On the pallet's side of a 348 kg wrapping vehicle, this part ties the rear axle to the chassis and to the foot of a mast. Measure x aft from the axle, y out from the centreline and z up from the floor. The axle, at z 125, comes in from below: a 46 mm tube, and a flange facing outward at y 255 with four M10 threads at ±38 mm both ways. The wheel starts at y 271. The part is welded to the tub's rear wall at x −139, to the deck's underside at z 256, and to the mast foot, whose edge is at y 107 from x 88 to 98. A fork pocket fills x −256 to −111 above z 214, and the mast fills y up to 106 behind x 98. It carries 1.7 kN of weight and 96 N m of braking torque. 400 are needed a year.

Three neighbours in three planes suggest one folded sheet, so I cut 5 mm S235 by laser and bend it twice. The long wall has its outer face at y 262, the next leg crosses behind the axle at x 125, and the last turns forward at y 107 to meet the mast foot's edge while leaving the mast 1 mm.

The axle enters through a slot 48 mm wide, closed at the top and flared at the bottom to guide the tube in. Four 11 mm holes take the bolts. Braking loads each with 96/(4 × 0.054) = 440 N and weight with 425 N, which clamped M10 bolts hold by friction. The wall's inner face is at y 257, so 2 mm is left to the flange for shims that absorb welding error. A notch at the upper front corner clears the fork pocket.

CAD program (FreeCAD, mm):

```python
"""Right cheek."""

import FreeCAD as App
import Part
from FreeCAD import Vector

Y = Vector(0, 1, 0)
SIDES = (-1, 1)
CLEAR = {3: 3.4, 4: 4.5, 5: 5.5, 6: 6.6, 8: 9, 10: 11, 12: 13.5}  # clearance hole for each thread
SILL_Z = 18
TUB_T = 4
DECK_TOP, DECK_T = 262, 6
DECK_LOW = DECK_TOP - DECK_T
POCKET_X, POCKET_W, POCKET_Z = (-565, -256), 145, 214
TUB_REAR = -139
CHEEK_Y, CHEEK_X, CHEEK_T = 262, 125, 5
WHEEL_R = 125
AXLE_BOLTS = [(a * 38, WHEEL_R + b * 38) for a in SIDES for b in SIDES]
AXLE_SLOT = 24
MAST_Y = 106


def prism(points, way):
    """Extrudes the polygon through the points."""
    return Part.Face(Part.makePolygon(points + points[:1])).extrude(way)


def axle_slot(low, high):
    """Takes the axle's tube, and flares at its open end."""
    r = AXLE_SLOT
    top = Part.Arc(Vector(-r, low, WHEEL_R), Vector(0, low, WHEEL_R + r), Vector(r, low, WHEEL_R)).toShape()
    sides = Part.makePolygon([
        Vector(r, low, WHEEL_R),
        Vector(r, low, WHEEL_R - 85),
        Vector(r + 10, low, 0),
        Vector(-r - 10, low, 0),
        Vector(-r, low, WHEEL_R - 85),
        Vector(-r, low, WHEEL_R),
    ])
    return Part.Face(Part.Wire([top] + sides.Edges)).extrude(Y * (high - low))


def make_left_cheek():
    t, r = CHEEK_T, 8
    front = -MAST_Y - 1
    cheek = prism([
        Vector(TUB_REAR, -CHEEK_Y, SILL_Z),
        Vector(CHEEK_X, -CHEEK_Y, SILL_Z),
        Vector(CHEEK_X, front, SILL_Z),
        Vector(70, front, SILL_Z),
        Vector(70, front - t, SILL_Z),
        Vector(CHEEK_X - t, front - t, SILL_Z),
        Vector(CHEEK_X - t, -CHEEK_Y + t, SILL_Z),
        Vector(TUB_REAR, -CHEEK_Y + t, SILL_Z),
    ], Vector(0, 0, DECK_LOW - SILL_Z))
    # the bends: inside first, then outside
    for x, radius in ((CHEEK_X - t, r), (CHEEK_X, r + t)):
        bends = [e for e in cheek.Edges if e.BoundBox.ZLength > 1 and abs(e.CenterOfMass.x - x) < 0.01]
        cheek = cheek.makeFillet(radius, bends)

    pocket_end = POCKET_X[1] + POCKET_W + 0.2
    pocket = Part.makeBox(pocket_end + 200, 100, 300 - POCKET_Z, Vector(-200, -300, POCKET_Z))
    pocket = pocket.makeFillet(2 * TUB_T, [e for e in pocket.Edges if e.BoundBox.YLength > 1
                                           and e.BoundBox.XLength < 1 and e.BoundBox.ZLength < 1])

    holes = [Part.makeCylinder(CLEAR[10] / 2, 100, Vector(x, -300, z), Y) for x, z in AXLE_BOLTS]
    for tool in [pocket, axle_slot(-300, -200)] + holes:
        cheek = cheek.cut(tool)
    return cheek.removeSplitter()


piece = make_left_cheek()

result = piece.mirror(Vector(0, 0, 0), Y)
Part.show(result)
```
